Design the housing of the arm's shoulder joint. Joint axis z, toward the cap, crosses neck axis x at the origin.

- **Reducer, from −z:** flange 110 mm across and 36 thick, seated at z = −20.5; spigot 90 × 3, with a 1 mm O-ring round it; twelve M5 × 45 on a 100 mm circle.
- **Shaft seal:** 112 mm outside, 5 wide, from z = −67.5. The next link starts at −68 and is 117 mm across.
- **Stator:** 85 mm across, z = −10.5 to 12.5, bonded; its windings, 80.6 mm across, stand out 5.5 mm at each end.
- **Bearing plate:** 102 mm across, seated at z = 16, with a pilot 86.8 × 2 below and a groove 3 mm deep over the windings; four M3 on a 94 mm circle at ±30° and ±150°.
- **Cap:** round and crowned (120.3 mm across at z = 15, 117.6 at z = 42, 111 at z = 78), wall 2.4 mm, on a plane through z = 42 that rises 24° toward the neck, with a foam gasket.
- **Upper arm:** spigot 108 × 12 entering from x = 77; sixteen radial M4 threads at x = 72, the first 11.25° from a 5 mm pin at +y. A 1 mm O-ring seals the spigot's end, and a silicone ring 7.6 mm wide is stretched over the screws.

A cable runs from cap to neck. Peak torque 250 N m; IP54; 1,000 a year.

Two hollows meet at a right angle, and a ring for the stator stands between them. Steel cores couldn't leave that shape, so it is gravity die cast in A356 round a sand core, which has prints at all three openings. The general wall is 4 mm.

The reducer's bore is 110.4 mm and runs 42 mm deep to its seat. The twelve M5 need 250 / (12 × 0.15 × 0.05) = 2.8 kN each, in threads 10.5 mm deep. At the seal's seat, 2.5 mm of wall remains.

The stator sits in a ring about 6.5 mm thick, bored to 85.05 mm for the adhesive. Outside this ring the casting stays open toward the neck, which gives the cable its way.

On the slanted plane, a machined spigot 3.5 mm high fits inside the cap and takes side knocks. Round it lies the land for the gasket.

The neck has a 108 mm seat, radial countersunk holes, and an axial slot, so that the pin only sets the angle.

CAD program (build123d, mm):

```python
"""Shoulder housing."""

from functools import cache
from math import cos, pi, prod, radians, sin
from build123d import *

PITCH = {2: 0.4, 2.5: 0.45, 3: 0.5, 4: 0.7, 5: 0.8, 6: 1}  # ISO 261 coarse
CLEAR = {2: 2.4, 2.5: 2.9, 3: 3.4, 4: 4.5, 5: 5.5, 6: 6.6, 8: 9}  # ISO 273 medium
SLANT = 24  # of the seam between housing and cap
CAP_TOP, CAP_WALL = 78, 2.4
GASKET_GAP = 1.35
RIM_H, RIM_FIT, RIM_BEAD = 3.5, 0.15, 2  # the housing's spigot inside the cap, its play on the radius, and the bead that carries it
SEAM_GAP = 0.5  # between links that turn on each other
EDGE_BREAK = 0.3  # on cut edges that a hand meets
LIP = 1.2
BAND_W = 7.6
GROOVE = 0.4
TICK_L, TICK_W, TICK_DEPTH = 5.5, 1, 0.4  # zero marks on both sides of each turning seam; their width is a cutter's
OUTPUT_SEAL_W = 5
SEAM_PIN_L = 10
PIN_SLOT_L, PIN_SLOT_W = 1, 0.02  # a slot is so much longer and wider than the pin that clocks a piece by it
STOCK = 1.5  # on the machined faces of castings
PRINT = 25  # the cores stand out so far
PLATE_T = 8
BEARING_W = 7
ENCODER_H = 9
PLATE_ROOM = 0.25
DISC_FLOAT = 0.7  # from the lifted brake disc's hub to the shaft's shoulder: 0.2 to close, the rest for wear
TRUNK_TURN = 21


class Unit:
    """Levels along the axis that follow from a unit's sizes."""
    own = ()  # the pieces that it doesn't share with its family
    cover, seal_up = 4, 0  # the reducer's back cover

    def __init__(self):
        self.face_z = 2 - self.out  # reducer's output face
        self.end_z = -self.out - self.spigot  # of the output flange
        self.head_z = self.face_z - 6.5  # under the output screws' heads
        self.roller_z, self.cup_z = self.face_z + self.roller_up, self.face_z + self.cup_up
        self.seat_z = self.face_z + self.front  # the reducer's flange lies here
        self.tail_z = self.seat_z + self.depth
        self.input_z = self.face_z + self.length
        self.rotor_z = self.input_z + 1.5
        self.stack_z = self.rotor_z + 2
        self.hub_z = self.input_z + self.hub  # back of the rotor's hub
        self.plate_top = self.deck + PLATE_T
        self.clip_z = self.deck + BEARING_W  # back of the ball bearing
        self.front_z = self.face_z + 0.8  # the shoulder's second ball bearing
        self.disc_z = self.plate_top + 2.5
        self.step_z = self.disc_z - DISC_FLOAT  # the shaft's shoulder
        self.brake_top = self.plate_top + self.brake_h
        self.encoder_top = self.brake_top + ENCODER_H
        self.shaft_end = self.encoder_top - 2
        self.tube_end = self.encoder_top + 2.5
        self.lip_z = self.tube_end + 0.4  # underside of the tube guide's lip

    def piece(self, name):
        return f"{self.name if name in self.own else self.family} {name}"


class Large(Unit):
    """J1 and J3."""
    name = family = "Large"
    ring_r, belly_r, top_r = 58.5, 60.5, 55.5  # crowned barrel
    out, neck, seam, blend = 68, 77, 42, 65  # to the output seam, the neck's end, the cap's seam, the blend's foot
    wall, sleeve_r, deck, land_r, seal_r = 4, 49, 16, 50, 56
    seat_r, spigot, pin_d = 54, 12, 5  # a seam
    seam_n, seam_d, seam_screw, seam_head, seam_thread = 16, 4, 10, 7.5, 7.2  # DIN 965 screws
    size, flange_r, flange_t, bolt_r, bolt, bolt_l = 25, 55, 9, 51, 4, 16  # reducer's flange
    body_r, front, depth, length, teeth_r, spline_t = 45, 21, 26, 52, 32, 3  # reducer
    roller, roller_up, cup_up, boss_r = 6, 10.5, 17.6, 23
    output_r, output_bolt_r, output_bolt, output_n, input_r, hollow_r = 37, 29, 4, 16, 21, 14.5
    stator_r, gap_r, rotor_r, stack, coil, rim = 42.5, 31.5, 25.5, 13, 5.5, 2.2  # motor
    screw, hub, hub_bolt_r, hub_screw, plate_screw, nose = 3, 23.5, 17.75, 30, 14, 28
    stem_r, bore_r, tube_r, bearing_r, groove_r = 12.5, 9.5, 9, 18.5, 11.95  # bearing 6805, DIN 471 groove
    plate_r, plate_bolt_r, pillar_r = 51, 47, 46
    brake_r, brake_h, brake_screw, encoder_r, lead_r = 35.5, 19, 20, 26, 37.5
    hole_r, header_y, cap_boss_r = 10, 35, 4.5  # drive board and cap


class Shoulder(Large):
    """J2: the same outside round a size 32 cup set (110 across, M5 on 100) and a longer motor, whose shaft carries the wave generator in two bearings."""
    name = "Shoulder"
    own = ("housing", "stator", "stator windings", "magnet rotor", "circular spline", "output bearing outer ring", "crossed rollers", "lip seal",
           "output bearing inner ring", "flexspline", "wave generator", "reducer screw", "motor shaft", "bearing plate")
    size, flange_t, bolt_r, bolt, bolt_l = 32, 36, 50, 5, 45
    front, depth, teeth_r, spline_t, cover, seal_up = 45.5, 3, 40.6, 13, 2, 2.5
    roller_up, cup_up, boss_r = 7.5, 12, 26
    stack = 23


class Wrist(Unit):
    """J4 to J6."""
    name = family = "Wrist"
    ring_r, belly_r, top_r = 41.5, 42.5, 40.5
    out, neck, seam, blend = 56, 60, 32, 49
    wall, sleeve_r, deck, land_r, seal_r = 3.6, 35, 11, 35, 40
    seat_r, spigot, pin_d = 37.5, 9, 4
    seam_n, seam_d, seam_screw, seam_head, seam_thread = 12, 3, 8, 6.72, 5.5  # ISO 10642 screws
    size, flange_r, flange_t, bolt_r, bolt, bolt_l = 17, 39, 7, 35.5, 3, 12
    body_r, front, depth, length, teeth_r, spline_t = 31, 20, 20, 46, 22, 3
    roller, roller_up, cup_up, boss_r = 4.5, 10, 16.6, 15.5
    output_r, output_bolt_r, output_bolt, output_n, input_r, hollow_r = 25, 18, 3, 12, 17, 9.5
    stator_r, gap_r, rotor_r, stack, coil, rim = 30, 21.5, 16.5, 10, 4.5, 1.8
    screw, hub, hub_bolt_r, hub_screw, plate_screw, nose = 2.5, 15.5, 13.5, 20, 12, 15
    stem_r, bore_r, tube_r, bearing_r, groove_r = 10, 7.5, 7, 16, 9.5  # bearing 6804, DIN 471 groove
    plate_r, plate_bolt_r, pillar_r = 37, 34, 33
    brake_r, brake_h, brake_screw, encoder_r, lead_r = 24, 14, 16, 22, 26.5
    hole_r, header_y, cap_boss_r = 8, TRUNK_TURN, 3.7


SHOULDER_UNIT = Shoulder()
WRIST = Wrist()


def outline(points, plane=Plane.XY):
    """A polygon; a third number rounds that corner."""
    with BuildSketch(plane) as sketch:
        with BuildLine():
            Polyline([p[:2] for p in points], close=True)
        make_face()
        for x, y, radius in (p for p in points if len(p) == 3):
            fillet(sketch.vertices().sort_by_distance((x, y))[0], radius)
    return sketch.sketch


def chamfered(points):
    """The corners of a profile in which a third number breaks that corner."""
    corners = []
    for before, p, after in zip(points[-1:] + points[:-1], points, points[1:] + points[:1]):
        here = Vector(p[:2])
        corners += [tuple(here + (Vector(q[:2]) - here).normalized() * p[2])[:2] for q in (before, after)] if len(p) == 3 else [p]
    return corners


def profile(points):
    """Half the section of a turned piece, from (radius, z, chamfer)."""
    return outline(chamfered(points), Plane.XZ)


def turned(points):
    with BuildPart() as part:
        revolve(profile(points), Axis.Z)
    return part.part


def around(radius, z, angles, down=False):
    """Places on a circle, with their z along the axis or against it; a number spaces so many evenly."""
    angles = [(k + 0.5) * 360 / angles for k in range(angles)] if isinstance(angles, int) else angles
    return [Rot(Z=a) * Pos(radius, 0, z) * Rot(X=180 * down) for a in angles]


def radial(radius, z, angles):
    """The same, with their z pointing outward."""
    return [place * Rot(Y=90) for place in around(radius, z, angles)]


@cache
def tapped(d, depth):
    """A blind thread, drilled three pitches deeper."""
    core, end = (d - PITCH[d]) / 2, depth + 3 * PITCH[d]
    return turned([(0, 0), (d / 2, 0), (d / 2, -depth), (core, -depth), (core, -end), (0, -end)])


@cache
def countersunk(d, depth, head=None):
    """A clearance hole for an ISO 10642 screw, or for one with another head."""
    r, rim = CLEAR[d] / 2, head / 2 + 0.03 if head else 1.13 * d
    return turned([(0, 0), (rim, 0), (r, r - rim), (r, -depth), (0, -depth)])


@cache
def tick():
    """A zero mark along x, on a face that looks along z."""
    with BuildPart() as cut:
        with BuildSketch(Plane.XY.offset(-TICK_DEPTH)):
            SlotOverall(TICK_L, TICK_W)
        extrude(amount=2)
    return cut.part


def edge_break(radius, z):
    """What a chamfer mill takes off the rim of a round face that looks down."""
    return turned([(radius - EDGE_BREAK - 1, z - 1), (radius + 1, z - 1), (radius + 1, z + EDGE_BREAK + 1)])


def seam_holes(s, radius):
    """The radial screws of a seam, whose origin is the neck's end, with z pointing out of the neck."""
    return radial(radius, -LIP - BAND_W / 2, s.seam_n)


def seam_pins(s, radius):
    return radial(radius, -LIP - BAND_W / 2, [0])


def pin_slot(s):
    """It runs along the neck, so that the pin clocks the seam and leaves its depth to the spigot's stop."""
    with BuildPart() as cut:
        with BuildSketch(Plane(seam_pins(s, s.seat_r - 1)[0])):
            SlotOverall(s.pin_d + PIN_SLOT_L, s.pin_d + PIN_SLOT_W)
        extrude(amount=SEAM_PIN_L)
    return cut.part


def neck_ticks(s, seam):
    """Two marks behind the ring's groove, at +y and -y. Here they meet no others: the upper arm is pinned to this neck and has none."""
    return [seam * place for place in radial(s.ring_r, -LIP - BAND_W - 1 - TICK_L / 2, (0, 180))]


def housing_ticks(s):
    z = SEAM_GAP - s.out + 1 + TICK_L / 2
    return radial(crown_at(s, z), z, (90, 270)) + neck_ticks(s, neck_end(s))


def neck_end(s):
    return Plane.YZ.offset(s.neck).location


def cap_seam(s):
    return Plane((0, 0, s.seam), (cos(radians(SLANT)), 0, sin(radians(SLANT))), (-sin(radians(SLANT)), 0, cos(radians(SLANT))))


def reducer_holes(s):
    return around(s.bolt_r, s.seat_z, 12, down=True)


def plate_holes(s, z=None):
    return around(s.plate_bolt_r, s.plate_top if z is None else z, (30, 150, 210, 330))


def crown_at(s, z):
    """The barrel's radius at a level."""
    rows = ((-s.out, s.ring_r), (0, s.belly_r), (CAP_TOP, s.top_r))
    return sum(r * prod((z - other) / (level - other) for other, _ in rows if other != level) for level, r in rows)


def barrel(s, low, high, inset=0):
    with BuildPart() as part:
        with BuildSketch(Plane.XZ.rotated((0, 0, 180))):
            with BuildLine():
                crown = ThreePointArc([(crown_at(s, z) - inset, z) for z in (low, (low + high) / 2, high)])
                Polyline(crown @ 1, (0, high), (0, low), crown @ 0)
            make_face()
        revolve(axis=Axis.Z)
    return part.part


def flare(s):
    """The blend from the neck into the barrel: a loft through saddles that is tangent to both."""
    rails, count = [], 32
    for k in range(count):
        a = 2 * pi * (k + 0.5) / count
        y, z = s.ring_r * cos(a), s.ring_r * sin(a)
        turn, level = radians(84) * cos(a), s.blend * sin(a)
        r = crown_at(s, level) - 0.25
        rails.append(Edge.make_bezier((s.neck - LIP - BAND_W, y, z), ((r + 0.15 - y * sin(turn)) / cos(turn), y, z), (r * cos(turn), r * sin(turn), level)))
    rows = [[rail @ (k / 6) for rail in rails] for k in range(7)]
    rows.append([Vector(-5, 0.5 * p.Y, 0.9 * p.Z) for p in rows[-1]])
    *saddles, root = [Wire([Edge.make_spline(row, periodic=True, parameters=list(range(count + 1)))]) for row in rows]
    return Solid(Shell([Face(saddles[0]), *Shell.make_loft(saddles).faces(), *Shell.make_loft([saddles[-1], root], ruled=True).faces(), Face(root)])).fix()


def neck_stock(s, length=BAND_W):
    """A neck's end as cast."""
    return turned([(0, -length), (s.ring_r + 1, -length), (s.ring_r + 1, STOCK), (0, STOCK)])


def neck_core(s):
    """The core's outline in a neck: the shoulder behind the seat, the seat, and the print."""
    return [(s.seat_r - 3.5, -s.spigot - 3), (s.seat_r - 3.5, STOCK - s.spigot), (s.seat_r - STOCK, STOCK - s.spigot), (s.seat_r - STOCK, PRINT), (0, PRINT)]


def seam_outside(s):
    """From the neck's end over the lip and through the ring's groove."""
    return [(s.ring_r, 0, EDGE_BREAK), (s.ring_r, -LIP), (s.ring_r - GROOVE, -LIP), (s.ring_r - GROOVE, -LIP - BAND_W)]


@cache
def seam_cut(s):
    """What is machined off a neck: the seat for the spigot, the end face, the ring's groove and the screw holes."""
    with BuildPart() as cut:
        revolve(profile([(0, -s.spigot), (s.seat_r, -s.spigot), (s.seat_r, 0, 0.5), *seam_outside(s), (s.ring_r + 3, -LIP - BAND_W), (s.ring_r + 3, 5), (0, 5)]), Axis.Z)
        with Locations(seam_holes(s, s.ring_r - GROOVE + 0.01)):
            add(countersunk(s.seam_d, 5, s.seam_head))
        add(pin_slot(s))
    return cut.part


def housing_skin(s):
    """The outside as cast."""
    with BuildPart() as skin:
        add(barrel(s, SEAM_GAP - s.out - STOCK, CAP_TOP))
        split(bisect_by=cap_seam(s).offset(RIM_H + STOCK), keep=Keep.BOTTOM)
        add(flare(s))
        add(neck_end(s) * neck_stock(s, LIP + BAND_W))
    return skin.part


def housing_core(s):
    """The sand core: all that is hollow as cast"""
    floor, low = s.seat_z + (16 if s is SHOULDER_UNIT else 13), -s.out - PRINT
    mouth, body, ledge, stator = s.flange_r + 0.2 - STOCK, s.body_r - STOCK, s.stator_r - 1.2 - STOCK, s.stator_r - STOCK
    with BuildPart() as core:
        add(barrel(s, s.deck + STOCK if s is WRIST else floor, CAP_TOP + 10, s.wall))
        with BuildPart(mode=Mode.SUBTRACT):  # the bead under the housing's spigot
            Cylinder(s.neck, 4 * CAP_TOP)
            split(bisect_by=cap_seam(s).offset(-RIM_H), keep=Keep.TOP)
            if s is WRIST:
                Hole(s.plate_r + PLATE_ROOM - STOCK)
            else:
                add(barrel(s, 0, CAP_TOP + 12, s.wall + RIM_BEAD), mode=Mode.SUBTRACT)
        with BuildPart():  # the way into the neck
            start, room = (14 if s is WRIST else 1) - s.neck, s.ring_r - s.wall - 0.5
            add(neck_end(s) * turned([(0, start), (room, start), (room, -s.spigot - 8), *neck_core(s)]))
            with BuildSketch(Plane.XY.offset(floor)):  # the wall round the reducer
                Rectangle(2 * (s.body_r if s is SHOULDER_UNIT else s.neck - s.spigot + STOCK), 200)
                Circle(s.flange_r + s.wall)
            extrude(amount=-100, mode=Mode.SUBTRACT)
        with BuildSketch(Plane.XY.offset(s.deck + STOCK)) as sleeve:  # the stator's ring-shaped seat, with bosses and ribs
            Circle(s.sleeve_r)
            with Locations(plate_holes(s, 0)):
                Circle(s.screw + 1.5)
            with Locations(around(s.belly_r, 0, (150, 210))):
                Rectangle(2 * (s.belly_r - s.plate_bolt_r), 2 * s.screw + 4)
            fillet([v for v in sleeve.vertices() if abs(Vector(v).length - s.sleeve_r) < 0.01 and abs(v.Y) > 1], 3)
        extrude(amount=floor - s.deck - STOCK, mode=Mode.SUBTRACT)
        revolve(profile([(0, low), (mouth, low), (mouth, s.seat_z - STOCK, 1.5), (body, s.seat_z - STOCK), (body, s.tail_z - 0.5), (ledge, s.tail_z - 0.5),
                         (ledge, s.stack_z + STOCK), (stator, s.stack_z + STOCK), (stator, s.plate_top), (0, s.plate_top)]), Axis.Z)
    return core.part


def housing_bores(s):
    """From the output end: the seal's seat, the mouth, the reducer's face, O-ring recess and seat, then the stator's ledge and seat and the plate's pilot and way in."""
    mouth, ring, stator = s.flange_r + 0.2, s.body_r + 1.4, s.stator_r + 0.025
    end = SEAM_GAP - s.out
    return [(s.seal_r + 0.3, -s.out - 5), (s.seal_r + 0.3, end), (s.seal_r, end + 0.3), (s.seal_r, end + OUTPUT_SEAL_W), (mouth, end + OUTPUT_SEAL_W),
            (mouth, s.seat_z), (ring, s.seat_z), (ring, s.seat_z + 0.8), (s.body_r, s.seat_z + 0.8), (s.body_r, s.tail_z + 1),
            (s.stator_r - 1.2, s.tail_z + 1), (s.stator_r - 1.2, s.stack_z), (stator, s.stack_z), (stator, s.deck - 2.5, 0.5),
            (s.stator_r + 1, s.deck - 2.5), (s.stator_r + 1, s.deck, 0.3), (s.plate_r + PLATE_ROOM, s.deck), (s.plate_r + PLATE_ROOM, CAP_TOP)]


def reducer_thread(s):
    return s.bolt_l - s.flange_t + 1.5


def seam_oval(s, inset, level):
    """The barrel's section so far over the cap's seam, in the seam's plane."""
    return section(cap_seam(s).offset(level).to_local_coords(barrel(s, 0, CAP_TOP, inset)), Plane.XY)


@cache
def rim_outline(s):
    """The spigot stands square to the seam and fits the cap from its rim up. It takes a knock on the cap: 280 N give 70 MPa at its thinnest."""
    return seam_oval(s, CAP_WALL + RIM_FIT, GASKET_GAP) & seam_oval(s, CAP_WALL + RIM_FIT, RIM_H)


def land_break(s):
    """What a chamfer mill takes off the outer edge of the gasket's land, in the seam's plane."""
    edge, count = seam_oval(s, 0, 0).face().outer_wire(), 48
    spots = [edge @ (k / count) for k in range(count)]
    with BuildPart() as cut:
        Cylinder(s.belly_r + 15, 1, align=(Align.CENTER, Align.CENTER, Align.MAX))
        loft([Face(Wire([Edge.make_spline([p + p.normalized() * (depth - EDGE_BREAK) - (0, 0, depth) for p in spots], periodic=True)])) for depth in (-1, 2)], ruled=True, mode=Mode.SUBTRACT)
    return cut.part


s = SHOULDER_UNIT

rim = rim_outline(s)
with BuildPart() as part:
    add(housing_skin(s))
    split(bisect_by=cap_seam(s).offset(RIM_H), keep=Keep.BOTTOM)
    with BuildSketch(cap_seam(s)):  # the gasket's land
        Circle(s.neck)
        add(rim, mode=Mode.SUBTRACT)
    extrude(amount=2 * RIM_H, mode=Mode.SUBTRACT)
    add(cap_seam(s) * land_break(s), mode=Mode.SUBTRACT)
    split(bisect_by=Plane.XY.offset(SEAM_GAP - s.out), keep=Keep.TOP)
    add(edge_break(crown_at(s, SEAM_GAP - s.out), SEAM_GAP - s.out), mode=Mode.SUBTRACT)
    add(housing_core(s), mode=Mode.SUBTRACT)
    revolve(profile([(0, -s.out - 5), *housing_bores(s), (0, CAP_TOP)]), Axis.Z, mode=Mode.SUBTRACT)
    add(neck_end(s) * seam_cut(s), mode=Mode.SUBTRACT)
    with Locations(reducer_holes(s)):
        add(tapped(s.bolt, reducer_thread(s)), mode=Mode.SUBTRACT)
    with Locations(plate_holes(s, s.deck)):
        add(tapped(s.screw, 7), mode=Mode.SUBTRACT)
    with Locations(housing_ticks(s)):
        add(tick(), mode=Mode.SUBTRACT)

result = part.part
```
